The backup battery of a window cleaning robot lies in a shallow pocket on a foam pad and needs something to keep it down. Take the origin at the middle of the pack's top, with X along its length.

- Pack: 60 x 35 x 20 mm, 100 g, in a soft wrapping that must not be cut.
- Two posts for 2.3 mm screws at X ±33.6 mm, level with the pack's top.
- Room above the pack: 4 mm, screw heads included.
- The pack's leads come out 12.5 mm to one side of the X axis and must stay free.
- Worst load: the robot falls into its safety rope at about 24 g, which makes 24 N on the pack, taken in the lifting direction.
- 50,000 a year.

Posts and pack are level, so a flat strip does the job and needs no bending. I stamp it from galvanised steel, 75 x 8 x 0.8 mm, with two 2.6 mm holes. Tumbling takes off the burrs that could cut the wrapping, and the corners are rounded to 1.5 mm.

The pack is stiff and pushes mainly at its ends, 3.6 mm from the screws. With 12 N at each end the bending moment is 12 x 3.6 = 43 N mm. The section modulus is 8 x 0.8² / 6 = 0.85 mm³, so the stress is about 50 MPa. Across a screw hole 5.4 mm of width remains, which makes 75 MPa at most, well within what this steel takes.

A width of 8 mm leaves 8.5 mm to the middle of the leads. Strip and screw heads together stand 2.7 mm above the pack, within the 4 mm.

The part in CadQuery (millimetres):

```python
"""Battery holder."""

import cadquery as cq

SMALL_CLEAR_D = 2.6
HOLDER_X = 33.6
HOLDER_SIZE = (75, 8)
HOLDER_T = 0.8


def steel_strip(size, thickness, hole_d, *hole_xs):
    strip = (
        cq.Workplane("XY")
        .rect(*size)
        .extrude(thickness)
        .edges("|Z")
        .fillet(1.5)
    )
    holes = (
        cq.Workplane("XY")
        .pushPoints([(side * x, 0) for x in hole_xs for side in (1, -1)])
        .circle(hole_d / 2)
        .extrude(thickness)
    )
    return strip.cut(holes)


result = steel_strip(HOLDER_SIZE, HOLDER_T, SMALL_CLEAR_D, HOLDER_X)
```
